Inside a robot's hollow forearm, each of two wrist motors drives a gear pinion at the far end through a long shaft; 400 shafts a year. From the end of the motor's shaft, the pinion's shaft begins at 771.5 mm. Both are Ø11, and keyed sleeve couplings, bore 11, 40 long, with 4 mm keys, join them to this part. A small ball bearing, 12 × 18 × 4, sits between 549 and 553 to steady it. Its seat is blind, 221 mm deep in the forearm's front end, where no tool reaches, so the shaft has to carry the bearing in and push it home. Behind the seat, the way through the forearm narrows to Ø15.5. The motor peaks at 5 N·m and turns at up to 4,500 rpm.

Whirl decides here, not strength. A Ø12 steel shaft held only at its ends would whirl at about 2,500 rpm. With the bearing, the longest free span is 550 mm, and even simply supported that gives 4,800; the rigid couplings hold the end stiffer, and I expect about 6,000.

So it is Ø12 over its length, which is also the bearing's bore. I buy C45 bar already ground to h6 and saw it to 770 mm, leaving small gaps at both ends. Only the last 20 mm or so at each end are ground down, to 11.02, for a tight fit in the couplings, with a 14 mm keyseat in each.

Two grooves, 1.1 wide and Ø11 at the bottom, take snap rings on either side of the bearing, and the front one pushes it into its seat. Where the keyseats leave a core of Ø8.5, 5 N·m makes 41 MPa of shear.

The model, in build123d:

```python
"""Drive shaft. z runs from its motor end toward the pinion, and starts 0.5 beyond the end of the motor's shaft.
DRIVE_SHAFT_FROM, DRIVE_SHAFT_TO and STEADY_FLOOR are measured along the forearm from the elbow's axis, which lies 110 beyond the end of the motor's shaft."""

import math
from collections import namedtuple
from build123d import *

SEAT = 0.01  # added twice to the diameter of the two ends, for their tight fit in the couplings
KEY = {4: (4, 2.5, 1.8), 5: (5, 3, 2.3), 6: (6, 3.5, 2.8), 8: (7, 4, 3.3)}  # DIN 6885: height, depth in shaft, depth in hub
Bearing = namedtuple("Bearing", "bore outside width")
B6701 = Bearing(12, 18, 4)
Motor = namedtuple("Motor", "side length flange neck pilot circle bolt shaft shaft_length key")
SMALL_MOTOR = Motor(88, 158, 9, 40, 80, 100, 6, 11, 23, 4)
COUPLING = (18, 40)
DRIVE_SHAFT_FROM = -109.5
DRIVE_SHAFT_TO = 660.5
STEADY_FLOOR = 439
STEADY_RING = (11, 13, 1)  # one on each side holds that bearing on its shaft, which so pushes it home in the warmed forearm


def outline(points):
    """A closed figure. A third number rounds its corner, or chamfers it if negative."""
    with BuildSketch(mode=Mode.PRIVATE) as figure:
        area = sum(a[0] * b[1] - b[0] * a[1] for a, b in zip(points, [*points[1:], points[0]]))
        Polygon(*[p[:2] for p in (points if area > 0 else points[::-1])], align=None)
        for x, y, size in (p for p in points if len(p) > 2 and p[2]):
            corner = figure.vertices().sort_by_distance((x, y, 0))[0]
            fillet(corner, size) if size > 0 else chamfer(corner, -size)
    return figure.sketch


def slot(length, width, about=(0, 0), turn=0):
    with BuildSketch(mode=Mode.PRIVATE) as figure:
        with Locations(about):
            SlotOverall(length, width, rotation=turn)
    return figure.sketch


def turned(profile, place=Plane.XY, mode=Mode.ADD):
    """Revolves a profile of (r, z) about the z of a place."""
    plane = place if isinstance(place, Plane) else Plane(place)
    revolve(Plane(plane.origin, plane.x_dir, -plane.y_dir) * outline(profile), Axis(plane.origin, plane.z_dir), mode=mode)


def tube(inner, outer, start, end, edge=0):
    """The profile of a ring or, with inner 0, of a disc."""
    hole = -edge if inner else 0
    return [(inner, start, hole), (outer, start, -edge), (outer, end, -edge), (inner, end, hole)]


def pad(sketch, plane, height, draft=0, edge=0, mode=Mode.ADD):
    """Extrudes a sketch along the plane's normal, or against it if height is negative; edge rounds the far end."""
    way = plane.z_dir * math.copysign(1, height)
    with BuildPart(mode=Mode.PRIVATE) as feature:
        for face in (plane * sketch).faces():
            extrude(face if face.normal_at().dot(way) > 0 else -face, abs(height), taper=draft)
        if edge:
            fillet(feature.faces().sort_by(Axis(plane.origin, way))[-1].edges(), edge)
    add(feature.part, mode=mode)


def cut(sketch, plane, height, draft=0, edge=0):
    pad(sketch, plane, height, draft, edge, Mode.SUBTRACT)


Keyseat = namedtuple("Keyseat", "shaft width start length")


def key_place(seat):
    """On the keyseat's floor, x along the shaft and z outward."""
    return Plane((seat.shaft / 2 - KEY[seat.width][1], 0, seat.start + seat.length / 2), (0, 0, 1), (1, 0, 0)).location


def keyseats(*seats):
    for seat in seats:
        cut(slot(seat.length, seat.width), Plane(key_place(seat)), KEY[seat.width][0])


DRIVE_SHAFT_LENGTH = DRIVE_SHAFT_TO - DRIVE_SHAFT_FROM
DRIVE_BAR, DRIVE_ENDS = 12, [(0, COUPLING[1] / 2 + 1), (DRIVE_SHAFT_LENGTH - COUPLING[1] / 2, DRIVE_SHAFT_LENGTH)]
DRIVE_JOURNAL = SMALL_MOTOR.shaft + 2 * SEAT
DRIVE_KEYS = [Keyseat(SMALL_MOTOR.shaft, 4, start, 14) for start in (2.5, DRIVE_SHAFT_LENGTH - 16.5)]
STEADY_RINGS = (STEADY_FLOOR - STEADY_RING[2], STEADY_FLOOR + B6701.width)
DRIVE_GROOVES = [(x - DRIVE_SHAFT_FROM - 0.05, x - DRIVE_SHAFT_FROM + STEADY_RING[2] + 0.05) for x in STEADY_RINGS]

with BuildPart() as shaft:
    turned(tube(0, DRIVE_BAR / 2, DRIVE_ENDS[0][1], DRIVE_ENDS[1][0]))
    for end in DRIVE_ENDS:
        turned(tube(0, DRIVE_JOURNAL / 2, *end))
    for groove in DRIVE_GROOVES:
        turned(tube(STEADY_RING[0] / 2, DRIVE_BAR, *groove), mode=Mode.SUBTRACT)
    keyseats(*DRIVE_KEYS)

result = shaft.part
```
